Cover for a survey quadcopter's electronics, to keep out showers and dust. Datum: frame centre on the belly plate's top, nose toward -y.

- Plate: y = -131.5 to 136.5, 125 mm wide, with shoulders out to x = ±91 at y = -72 and ±92 at y = 75.
- M3 screws from below at (±57, -126), (±58.4, 20), (±57, 131).
- Rim foam 3 mm thick, to be squeezed to 2.
- Four 18 mm square arms on the diagonals, axis 11 mm up, in saddles 22 mm wide from 78 to 116 mm out. Foam collars 3.6 mm wide and 3 mm thick stand round the arms against the saddles' outer ends.
- Inside: receiver 44 x 28 mm, reaching 30 mm up, at y = -52; flight controller 46 x 76 mm, reaching 37.5 mm up, at y = 23. Its 38 mm cube rises to 54.5 mm under a separate cap with a 54 x 49 mm lip.
- 1/4-36 antenna jacks with 8 mm hexagons: one each side at y = 0, 11 mm up; one on top at y = -72. Hands pull on the side ones.
- Compass on top at y = 102: three M3 on a 30 mm circle, 9 mm lead hole.

100 a year.

At 100 a year, with hoods, inner ledges and hexagon pockets all facing different ways, this is a print in PA12, then painted. The general wall is 1.2 mm to save mass.

The roof follows what lies under it. A raised spine covers the receiver in front and steps up over the flight controller, with lower shoulders beside it. The cube comes through a 55 x 50 mm window.

Sealing sets the rim. An inner ledge presses on the foam, and the six screw bosses stand on the plate, so the gap is 2 mm however hard the screws are turned. Beside the rear saddles, on the side toward y = 0, a rim that followed the plate's given edge wouldn't seal: the notch would leave the ledge only 0.2 mm of foam to press on, for 38 mm. The cover's outline therefore stands 2 mm further out there, which gives the ledge 2.2 mm once the foam follows; on the foam as given it still has 0.2 mm. The designers of the plate and the foam are asked to move the same edge 2 mm outward, which brings the plate's rear shoulders out to x = ±93.2 at y = 73.6; the seal there depends on both. Notches leave 2.6 mm round each arm, which squeezes the collars by over a quarter. Hoods in front and short tunnels behind give the collars a face to seal in.

At the jacks the wall grows to 3.2 mm. The side ones get a land 36 mm long, which spreads a hand's pull. Hexagon pockets keep all three from turning.

CAD program (CadQuery, mm):

```python
"""Canopy."""

import math
import cadquery as cq

ARM_ANGLES = (225, 45, 315, 135)  # rotors 1 to 4: front right, rear left, front left, rear right
ARM = 18
ARM_Z = 199
ARM_ROOT = 78
ARM_LOW, ARM_TOP = ARM_Z - ARM / 2, ARM_Z + ARM / 2
SADDLE_LENGTH = 38
SADDLE_FLOOR = 2
SADDLE_END = ARM_ROOT + SADDLE_LENGTH
FLOOR_Z = ARM_LOW - SADDLE_FLOOR  # top of the lower plate
INSERT_D = 4
INSERT_LENGTH = 4
PRINTED_CLEAR = 3.4
WALL, CANOPY_EDGE = 1.2, 2
GASKET_GAP = 2
GASKET_IN = 5
GASKET_LOOP = 6.5
RIM_Z, LEDGE_Z = FLOOR_Z + 1, FLOOR_Z + GASKET_GAP
VALLEY_Z, PAD_Z, FOREDECK_Z, HAUNCH_Z, DECK_Z = 216, 220, 224.5, 226, 231
NOSE_Y, TAIL_Y, WAIST_X = -132, 137, 63
RAMP_Y, DIMPLE, DIMPLE_X = (-39, -30), (5.5, 2.6, 0.3), 29
FRONT_SHOULDER, REAR_SHOULDER = (93, -72), (95.4, 73.6)  # the rear one leaves the ledge 2.2 of foam beside the saddle, once the foam follows
OUTLINE = [(WAIST_X, NOSE_Y, 9), (WAIST_X, -102, 18), (*FRONT_SHOULDER, 4), (WAIST_X, -34, 24),
           (WAIST_X, 41.2, 5), (*REAR_SHOULDER, 4), (WAIST_X, 106, 18), (WAIST_X, TAIL_Y, 9)]
SPINE = [(72, -140, 0), (52, -118, 12), (38, -35, 350), (45, 46, 4), (76, 61, 5), (51, 100, 40), (53, 150, 0)]
SPINE_SIDE = [(-160, 206, 0), (160, 206, 0), (160, DECK_Z, 0), (RAMP_Y[1], DECK_Z, 6), (RAMP_Y[0], FOREDECK_Z, 6), (-101, FOREDECK_Z, 20), (-160, 216, 0)]
HAUNCH = [(60, 62, 0), (72, 62, 0), (110, 52, 0), (110, 150, 0)]
VALLEY_FLOOR = [(100, -170, 0), (100, -150, 0), (53, -114, 30), (40, -25, 200), (49, 43, 5), (110, 43, 0), (110, 80, 0)]
VALLEY_RIM = [(110, -170, 0), (110, -140, 0), (60, -106, 30), (49.5, -28, 200), (57, 31, 3), (120, 31, 0), (120, 80, 0)]
NOTCH_GAP, HOOD = 2.6, 2.5
NOTCH_WIDTH, NOTCH_Z = ARM + 2 * NOTCH_GAP, ARM_TOP + NOTCH_GAP
COLLAR_THICK = 3
BOSS_D, BOSS_FOOT_D = 8.6, 7.4
CANOPY_SCREWS = [(s * x, y) for x, y in ((57, NOSE_Y + 6), (58.4, 20), (57, TAIL_Y - 6)) for s in (1, -1)]
PLINTH_Y = 23
PLINTH_WINDOW = (55, 50)
SMA_HOLE = 6.5
SMA_LENGTH = 11
SMA_FLATS = 8
JACK_WALL = 3.2
JACK_LAND = 36
HELIX_Y = -72
PUCK_Y = 102
PUCK_SCREWS = [(15 * math.cos(math.radians(a)), 15 * math.sin(math.radians(a))) for a in (90, 210, 330)]
PUCK_LEAD_HOLE = 9
JACKS = [*(cq.Plane((s * (WAIST_X - JACK_WALL), 0, ARM_Z), (0, 0, -1), (s, 0, 0)) for s in (1, -1)),
         cq.Plane((0, HELIX_Y, FOREDECK_Z - JACK_WALL), (0, 1, 0), (0, 0, 1))]


def level(z):
    """The horizontal workplane at a height."""
    return cq.Workplane("XY", origin=(0, 0, z))


def both_sides(half):
    return [*half, *((-x, y, r) for x, y, r in reversed(half))]


def rounded(workplane, corners, inset=0.0):
    """An anticlockwise polygon with a radius at each corner, moved inward by inset."""
    spots, marks = [cq.Vector(x, y) for x, y, _ in corners], []
    for k, (_, _, radius) in enumerate(corners):
        a, b = (spots[k] - spots[k - 1]).normalized(), (spots[(k + 1) % len(spots)] - spots[k]).normalized()
        turn = math.atan2(a.cross(b).z, a.dot(b))
        inward = cq.Vector(-a.y - b.y, a.x + b.x).normalized()
        spot = spots[k] + inward * (inset / math.cos(turn / 2))
        r = radius and max(radius - inset * math.copysign(1, turn), 0.5)
        run, rise = r * abs(math.tan(turn / 2)), math.copysign(r / math.cos(turn / 2) - r, turn)
        marks.append((spot - a * run, spot + inward * rise, spot + b * run, r))
    outline = workplane.moveTo(marks[-1][2].x, marks[-1][2].y)
    for start, middle, end, r in marks:
        outline = outline.lineTo(start.x, start.y)
        if r:
            outline = outline.threePointArc((middle.x, middle.y), (end.x, end.y))
    return outline.close()


def lofted(*levels):
    """A solid between plans, each given as its right half, its height and its inset."""
    wires = [rounded(level(z), both_sides(half), inset).val() for half, z, inset in levels]
    return cq.Workplane(cq.Solid.makeLoft(wires, True))


def crowned(shape):
    """The shape with the rim of its top faces rounded."""
    edges = [e for f in shape.faces().vals() if f.normalAt().z > 0.7 for e in f.Edges()]
    rim = [e for e in edges if sum(e.isSame(other) for other in edges) == 1]
    return shape.newObject(rim).fillet(CANOPY_EDGE)


def canopy_form(wall):
    """The outer body, or with a wall the room inside it: shoulders with a valley on each side, the rear haunches, and the spine over both."""
    low = RIM_Z - bool(wall)
    shoulders = rounded(level(low), both_sides(OUTLINE), wall).extrude(PAD_Z - wall - low)
    limit = rounded(level(low), both_sides(OUTLINE), wall).extrude(60)
    valley = lofted((VALLEY_FLOOR, VALLEY_Z - wall, -wall / 3), (VALLEY_RIM, PAD_Z + 0.5 - wall, -wall / 3))
    haunch = rounded(level(205), both_sides(HAUNCH), wall).extrude(HAUNCH_Z - wall - 205)
    side = rounded(cq.Workplane("YZ", origin=(-100, 0, 0)), SPINE_SIDE, wall).extrude(200)
    spine = lofted((SPINE, 204, wall - 2), (SPINE, DECK_Z + 4, wall + 3.2)).intersect(side)
    if wall:
        return shoulders.cut(valley).union(haunch.union(spine).intersect(limit))
    return crowned(shoulders).cut(valley).union(crowned(haunch.intersect(limit))).union(crowned(spine.intersect(limit)))


def rim_band(outside, spare=0.0):
    """The gaskets' way round the canopy's rim, which loops inboard of each screw"""
    loops = level(LEDGE_Z).pushPoints(CANOPY_SCREWS).circle(GASKET_LOOP + spare).extrude(1.5)
    inner = rounded(level(LEDGE_Z), both_sides(OUTLINE), GASKET_IN + spare).extrude(1.5).cut(loops)
    return rounded(level(LEDGE_Z), both_sides(OUTLINE), outside).extrude(1.5).cut(inner)


def jack_keeper():
    """A hexagon socket that keeps an antenna jack from turning"""
    across_corners = (SMA_FLATS + 0.5) / math.cos(math.radians(30))
    return level(0.4).circle(6.6).polygon(6, across_corners).extrude(-2.4)


def rear_tunnels():
    """What the rear arms' collars seal in, as the front ones do in the hoods"""
    height = NOTCH_Z + 1 - LEDGE_Z
    return (
        level(LEDGE_Z + 0.5)
        .polarArray(SADDLE_END + COLLAR_THICK, ARM_ANGLES[1], 90, 2)
        .rect(2 * COLLAR_THICK + 1, NOTCH_WIDTH + 3)
        .extrude(height)
        .intersect(rounded(level(LEDGE_Z + 0.5), both_sides(OUTLINE), WALL / 2).extrude(height))
    )


def make_canopy():
    """z counts from the ground that the quadcopter stands on; the brief's datum, the plate's top, is at z = 188 (FLOOR_Z)."""
    canopy, keeper = canopy_form(0), jack_keeper().val()

    face = (FRONT_SHOULDER[0] - FRONT_SHOULDER[1]) / math.sqrt(2)
    hood = (
        cq.Workplane("XY", origin=(face - 3, 0, RIM_Z))
        .box(3 + HOOD, NOTCH_WIDTH + 3.4, NOTCH_Z + HOOD - RIM_Z, centered=(False, True, False))
        .edges("|X and >Z")
        .fillet(1.5)
    )
    for angle in ARM_ANGLES[::2]:  # hoods round the front arms
        canopy = canopy.union(hood.rotate((0, 0, 0), (0, 0, 1), angle))

    # ledges from the front hoods to the nose
    nose_ledges = both_sides([(WAIST_X - 0.5, -118, 0), (WAIST_X + 2, -101, 25), (76, -91.5, 0), (70, -85, 0)])
    canopy = canopy.union(rounded(level(RIM_Z), nose_ledges).extrude(3.5))
    canopy = canopy.cut(canopy_form(WALL))

    # the ledge that bears on the gaskets
    canopy = canopy.union(rim_band(WALL / 2, 0.2))

    # lands that take a hand's pull on the whips
    canopy = canopy.union(
        level(LEDGE_Z + 0.5)
        .polarArray(WAIST_X - JACK_WALL, 0, 360, 2)
        .box(JACK_WALL - WALL / 2, JACK_LAND, PAD_Z - WALL - LEDGE_Z - 0.3, centered=(False, True, False))
    )
    # the same wall for the helical antenna's jack
    canopy = canopy.union(cq.Workplane(JACKS[-1]).circle(8).extrude(JACK_WALL - WALL / 2))
    for jack in JACKS:
        canopy = canopy.union(cq.Workplane(keeper.moved(cq.Location(jack))))
    canopy = canopy.union(rear_tunnels())

    canopy = canopy.union(level(LEDGE_Z + 0.5).pushPoints(CANOPY_SCREWS).circle(BOSS_D / 2).extrude(6))
    # sets the gaskets' squeeze
    canopy = canopy.union(level(FLOOR_Z).pushPoints(CANOPY_SCREWS).circle(BOSS_FOOT_D / 2).extrude(GASKET_GAP + 0.5))
    canopy = canopy.cut(level(FLOOR_Z).pushPoints(CANOPY_SCREWS).circle(INSERT_D / 2).extrude(INSERT_LENGTH + 2))

    canopy = canopy.cut(
        level(FLOOR_Z)
        .polarArray(ARM_ROOT - 14, 45, 360, 4)
        .box(70, NOTCH_WIDTH, NOTCH_Z - FLOOR_Z, centered=(False, True, False))
    )

    deck_cut_z = FOREDECK_Z - WALL - 1
    canopy = canopy.cut(
        cq.Workplane("XY", origin=(0, PLINTH_Y, deck_cut_z))
        .rect(*PLINTH_WINDOW)
        .extrude(12)
        .edges("|Z")
        .fillet(2)
    )
    canopy = canopy.cut(
        cq.Workplane("XY", origin=(0, PUCK_Y, deck_cut_z))
        .circle(PUCK_LEAD_HOLE / 2)
        .pushPoints(PUCK_SCREWS)
        .circle(PRINTED_CLEAR / 2)
        .extrude(12)
    )
    for jack in JACKS:
        canopy = canopy.cut(cq.Workplane(jack).circle(SMA_HOLE / 2).extrude(SMA_LENGTH / 2, both=True))

    ramp = cq.Plane(
        origin=(DIMPLE_X, sum(RAMP_Y) / 2, (FOREDECK_Z + DECK_Z) / 2),
        xDir=(1, 0, 0),
        normal=(0, FOREDECK_Z - DECK_Z, RAMP_Y[1] - RAMP_Y[0]),
    )
    # the oval dimple low on the ramp
    return canopy.cut(cq.Workplane(ramp).center(0, -2).slot2D(*DIMPLE[:2]).extrude(DIMPLE[2], both=True))


result = make_canopy()
```
